A sheet-metal drawer with a robot's electronics, about 4 kg, slides in and out of the robot's base for service. It needs a support and a side guide along each edge.

- Floor: an aluminium plate 4.76 mm thick, with three M4 threads a side, 110 mm apart and 66 mm from the middle.
- The drawer's underside runs 17 mm above the floor plate.
- The drawer is 154.1 mm wide outside. Its lower edges are bent to a 6.1 mm outer radius.
- Screw heads stand out from the drawer's walls from 16 mm above its underside.
- About 280 mm of length is free. Across, nuts under the drawer reach 57 mm from the middle, and the base starts at 84 mm.
- No lubrication, as dust gets in, and no scraping of bare aluminium.
- Both sides should take the same part: 600 a year.

Telescopic slides would collect dust and take width. For a drawer that moves a few times a year, a plain L-shaped rail is enough. Acetal slides dry on bare aluminium without scoring it.

The rail is milled from plate, 264 mm long, 24 wide and 25 high. It lies 58 to 82 mm from the middle, so it just clears the nuts and the base. The seat is cut at 17 mm and is 19.6 mm wide. A lip 4.4 mm thick rises 8 mm above it. The drawer's bent edge curves away over its first 6.1 mm, so the lip still meets almost 2 mm of flat wall, and it ends well below the screw heads. It stands 0.6 mm off the drawer on each side.

Three M4 screws sit in 8 mm counterbores, with their heads 5.5 mm below the sliding face. With 7.5 mm of plastic under the head, an M4 x 12 reaches 4.5 mm into the floor plate and doesn't come out below.

The holes are symmetrical along the length, so one part, turned round, serves both sides.

The part in FreeCAD (millimetres):

```python
"""Drawer rail. z = 0 lies on the floor plate; y = 0 lies 70 mm from the drawer's middle, with y outward."""

import FreeCAD as App
import Part
from FreeCAD import Vector

CLEAR = {2: 2.4, 2.5: 2.9, 3: 3.4, 4: 4.5, 5: 5.5, 6: 6.6, 10: 11}

FLOOR_Z = 5
TRAY_T = 3.04
TRAY_Z = 22
TRAY_HALF = 74
RAIL_L = 264
RAIL_Y = 70
RAIL_W = 24
RAIL_GUIDE = 8
RAIL_PLAY = 0.6
RAIL_SCREW_Z = 7.5
RAIL_SCREWS = [(x, -4) for x in (-110, 0, 110)]

RAIL_SEAT = TRAY_Z - FLOOR_Z
t = RAIL_SEAT + RAIL_GUIDE

piece = Part.makeBox(RAIL_L, RAIL_W, t, Vector(-RAIL_L / 2, -RAIL_W / 2, 0))
corners = [e for e in piece.Edges if abs(e.CenterOfMass.z - t / 2) < 1e-6]
piece = piece.makeFillet(2, corners)

guide_y = TRAY_HALF + TRAY_T + RAIL_PLAY - RAIL_Y
cuts = [Part.makeBox(RAIL_L + 4, guide_y + RAIL_W / 2 + 2, RAIL_GUIDE + 1,
                     Vector(-RAIL_L / 2 - 2, -RAIL_W / 2 - 2, RAIL_SEAT))]
for x, y in RAIL_SCREWS:
    cuts.append(Part.makeCylinder(8 / 2, t - RAIL_SCREW_Z + 1, Vector(x, y, RAIL_SCREW_Z)))
    cuts.append(Part.makeCylinder(CLEAR[4] / 2, RAIL_SCREW_Z + 1, Vector(x, y, -0.5)))

for cutter in cuts:
    piece = piece.cut(cutter)

result = piece.removeSplitter()
Part.show(result)
```
